- Takes the drive from a mitre gear to the strain-wave gear that turns a robot's tool flange.
- Datum: the point where the mitre gears' axes cross; all distances run from there toward the tool.
- Mitre gear: bore 10 mm, key 3 × 3 × 12 centred at 19.5 mm, back face at 27 mm. A 0.5 mm shim behind it sets the tooth play. Its teeth bear at about 12.5 mm, on a radius of 12.5 mm.
- Two 6003 bearings (17 × 35 × 10), at 32 to 42 mm and 68 to 78 mm.
- Strain-wave gear's input: bore 15 mm, from 86 to 113 mm; a lug 5 mm wide stands 1.5 mm into the bore from 93 mm on.
- The tool flange's pilot begins at 118 mm.
- 4.6 Nm at peak, up to 2,500 rpm, reversing: 160 Nm at the tool flange, through a 50:1 gear of about 70% efficiency.
- Yearly need: 400.

Each neighbour sets one diameter, so the shaft is a row of steps, turned from C45 bar and 104 mm long.

The gear overhangs the bearings. At peak its teeth push with 4.6/0.0125 = 368 N, 15 mm ahead of the step behind the gear. On the 10 mm stub that is 368 × 15/98 = 56 MPa, comfortable for C45.

The step at 27.5 mm locates the shim and the gear. Both bearing seats are 17.01 mm, so the turning inner rings are tight. Between them the body is 21 mm, and its two shoulders keep the rings 26 mm apart.

The front end is 14.98 mm, to slide into the strain-wave gear, and stops at 116 mm, 2 mm short of the tool flange's pilot. Its seat for the lug is 5.15 mm wide and 1.7 mm deep, and open at the end, so the gear can be pushed on from the front. It begins at 88 mm, ahead of the lug's 93 mm but clear of the groove behind the gear. The mitre gear's key seat has round ends and is 1.8 mm deep.

On a plain front end nothing would hold the strain-wave gear's input lengthwise, yet at peak that gear thrusts it along the shaft with some 160 N, one way when driving and the other when braking. So the input sits between two 15 × 1 circlips, in grooves 14.3 mm in diameter: from 85 to 86.1 mm and from 112.9 to 114 mm. The rear circlip goes on after the bearings and before the gear; the front one follows the gear, before the tool flange closes the way to it.

The part in CadQuery (millimetres):

```python
"""Flange shaft."""

import cadquery as cq

B6003_BORE, B6003_WIDTH = 17, 10
SHIM_WIDTH = 0.5
GEAR_KEY = 3, 12, 1.8  # DIN 6885; wide, long, deep: its seat in the shaft
LEAD = 0.5
PLAY = 0.04
TIGHT = 0.01
WAVE_HUB_FRONT = 12
WAVE_HUB_BACK = 35
WAVE_PILOT = 3
WAVE_LUG = 1.5
LUG_PLAY = 0.15
FLAT_WAVE_BORE, FLAT_WAVE_LUG = 15, 5
SMALL_MITRE_BORE, SMALL_MITRE_BACK = 10, 27
SWING_SEAT = 32
OUTPUT_FACE = 121
SHAFT_END = 12
GEAR_KEY_AT = 19.5
FLANGE_SEAT_TO = 78
FLANGE_SHAFT_D = 21
CLIP_GROOVE_D, CLIP_GROOVE_WIDE = 14.3, 1.1  # for circlips DIN 471 15 x 1
CLIP_GROOVES = 85, 112.9  # where they begin, on either side of the strain-wave gear's input
LUG_SEAT_AT = 111  # its middle; it begins at 88, clear of the rear groove


def turned(profile):
    """A profile in radius and height, revolved about z."""
    return cq.Workplane("XZ").polyline(profile).close().revolve(360, (0, 0, 0), (0, 1, 0))


def key_seat(d, key, z):
    """The cutter for a round-ended seat on the +x side of a shaft, with its middle at z."""
    wide, long, deep = key
    return (
        cq.Workplane("YZ")
        .workplane(offset=d / 2 - deep)
        .center(0, z)
        .slot2D(long, wide, 90)
        .extrude(wide)
    )


def lug_seat(lug):
    """For the lug of a wave generator; long enough to run out at the shaft's end."""
    return lug + LUG_PLAY, 2 * (WAVE_HUB_BACK - WAVE_HUB_FRONT), WAVE_LUG + 0.2


def mitre_stub(shoulder):
    """The end of a shaft that takes a mitre gear, and the shoulder for the shim that sets its backlash."""
    stub, back = (SMALL_MITRE_BORE - PLAY / 2) / 2, SMALL_MITRE_BACK + SHIM_WIDTH
    return [
        (0, SHAFT_END),
        (stub - LEAD, SHAFT_END),
        (stub, SHAFT_END + LEAD),
        (stub, back),
        (shoulder - LEAD, back),
        (shoulder, back + LEAD),
    ]


FLANGE_SHAFT_END = OUTPUT_FACE - WAVE_PILOT - 2  # short of the tool flange's pilot


def flange_shaft_blank():
    journal, body = (B6003_BORE + TIGHT) / 2, FLANGE_SHAFT_D / 2
    stub = (FLAT_WAVE_BORE - PLAY / 2) / 2
    front, rear = FLANGE_SEAT_TO - B6003_WIDTH, SWING_SEAT + B6003_WIDTH
    floor = CLIP_GROOVE_D / 2
    grooves = [
        (r, start + along)
        for start in CLIP_GROOVES
        for r, along in ((stub, 0), (floor, 0), (floor, CLIP_GROOVE_WIDE), (stub, CLIP_GROOVE_WIDE))
    ]
    return [
        *mitre_stub(journal),
        (journal, rear),
        (body, rear),
        (body, front),
        (journal, front),
        (journal, FLANGE_SEAT_TO + 1 - LEAD),
        (journal - LEAD, FLANGE_SEAT_TO + 1),
        (stub, FLANGE_SEAT_TO + 1),
        *grooves,
        (stub, FLANGE_SHAFT_END - 1),
        (stub - 1, FLANGE_SHAFT_END),
        (0, FLANGE_SHAFT_END),
    ]


result = (
    turned(flange_shaft_blank())
    .cut(key_seat(SMALL_MITRE_BORE, GEAR_KEY, GEAR_KEY_AT))
    .cut(key_seat(FLAT_WAVE_BORE, lug_seat(FLAT_WAVE_LUG), LUG_SEAT_AT))
)
```
